A robot arm stands on a steel tube, 180 mm outside with an 8 mm wall, and I need the piece that closes the tube's upper end and carries the arm. Datum is the face under the arm. The arm's foot is 165 mm across and comes with four M8 screws on a 146 mm circle, reaching 17 mm below the datum. Midway between screws, on the same circle, are two 6 mm dowels, opposite each other, that stay behind when the arm is lifted, each 10 mm deep. A round plate, 109 mm across, hangs below the arm's foot with cable sockets on it, and must pass through. The arm and its load weigh 26 kg, and its shoulder can tip it with 150 N m. The arm's accuracy rests on this face, and it must never work loose. Sixty a year.

It must never work loose from a steel tube, so I weld it, and that makes it S235. It is turned as a stepped ring. A rim 180 mm across and 6 mm thick lies on the tube's end, flush outside, and a spigot of 163.4 mm centres it in the 164 mm bore.

The spigot is also where the threads go. The 146 mm circle lies inside the tube's wall, so the full 22 mm height is there for the M8 threads, and the screws use 17 mm of it. On that circle the moment pulls one screw with at most about 150 / 0.146 = 1,030 N.

The bore is 110 mm, which lets the 109 mm socket plate through and leaves solid metal inside the threads.

Welding pulls a ring out of true, and the arm's accuracy rests on this face. So the ring is welded on with 1 mm more on its upper face, which makes the rim 7 mm thick, and the face is then turned flat, down to the 6 mm drawn. The M8 threads and the two dowel holes are cut after that, from one template. The face's flatness is still to be checked before the arm goes on.

The part in CadQuery (millimetres):

```python
"""Pedestal top. z = 0 is the face that the arm stands on; the flange hangs in the tube the other way up."""

import cadquery as cq

LEAD_IN = 0.5
PEDESTAL_D = 180
PEDESTAL_WALL = 8
PEDESTAL_TOP = 22
PEDESTAL_STEP = 6
PEDESTAL_BORE = 110
BASE_CIRCLE = 146
BASE_DOWEL = 6
BASE_DOWEL_DEEP = 10

PEDESTAL_SPIGOT = PEDESTAL_D - 2 * PEDESTAL_WALL - 0.6

flange = (
    cq.Workplane("XY")
    .circle(PEDESTAL_D / 2)
    .extrude(PEDESTAL_STEP)
    .faces("<Z")
    .chamfer(LEAD_IN)
    .faces(">Z")
    .workplane()
    .circle(PEDESTAL_SPIGOT / 2)
    .extrude(PEDESTAL_TOP - PEDESTAL_STEP)
    .faces(">Z")
    .chamfer(1)
    .faces(">Z")
    .workplane()
    .hole(PEDESTAL_BORE)
    .edges("%CIRCLE")
    .edges(cq.selectors.RadiusNthSelector(0))
    .chamfer(1)
    .faces(">Z")
    .workplane()
    .polarArray(BASE_CIRCLE / 2, 0, 360, 4)
    .hole(8)
)

dowels = (
    cq.Workplane("XY")
    .polarArray(BASE_CIRCLE / 2, -45, 360, 2)
    .circle(BASE_DOWEL / 2)
    .extrude(BASE_DOWEL_DEEP)
)

result = flange.cut(dowels)
```
